The front of a small camera head is closed by this part, which also carries the camera and two lamps. Positions are from its centre.

1. It closes a box 162 x 54 and presses a foam gasket on the box's edge from 1.5 down to 1 mm.
2. Four hexagon posts with M3 threads, at x = ±75 and y = ±21, end where its back face lies. Their screws are sealed by bonded washers, 7.5 mm across, under the heads.
3. Camera at the centre: M32 thread, 8 mm long behind a 38 mm flange.
4. Lamps at x = ±49: M16 threads, also 8 mm long.
5. Each is held by a nut 4 mm high behind, and sealed by a ring 0.8 mm thick under its flange.
6. Nitrogen inside at up to 2 kPa; falling stones and water outside. Aluminium barred.
7. 20 a year.

The fittings decide the thickness. Of their 8 mm of thread the nut takes 4 and the seal 0.8, which leaves 3.2 mm. I use 3 mm.

I want all of that, since the plate must press evenly on the gasket from four screws 150 mm apart, and the camera's hole leaves only 21.7 mm of its width at the middle. The gas adds just 2 kPa × 162 × 54 mm = 17 N.

S235 sheet is stiff, takes paint and costs little. The plate stays flat: the posts stop it at the right gasket height, so it needs no folded rim or step. Its outline follows the box, with 2 mm corners.

The laser cuts everything in one pass: 32.3 and 16.3 mm holes for the fittings and 3.4 mm for the screws. Tumbling then takes the sharp edges off before powder coating.

CAD program (build123d, mm):

```python
"""Face plate."""

from build123d import *

M3, M4, M5, M6, M8 = 3, 4, 5, 6, 8
CLEAR = {M3: 3.4, M4: 4.5, M5: 5.5, M6: 6.6, M8: 9.0}
HEAD_W = 162
HEAD_H = 54
FACE_T = 3
HEAD_POSTS = [(x, y) for x in (-75, 75) for y in (-21, 21)]
CAMERA_THREAD = 32
LAMP_THREAD = 16
LAMP_X = 49

with BuildPart() as plate:
    with BuildSketch():
        RectangleRounded(HEAD_W, HEAD_H, 2)
        with Locations(*HEAD_POSTS):
            Circle(CLEAR[M3] / 2, mode=Mode.SUBTRACT)
    extrude(amount=FACE_T)
    Hole(CAMERA_THREAD / 2 + 0.15)
    with GridLocations(2 * LAMP_X, 0, 2, 1):
        Hole(LAMP_THREAD / 2 + 0.15)

result = plate.part
```
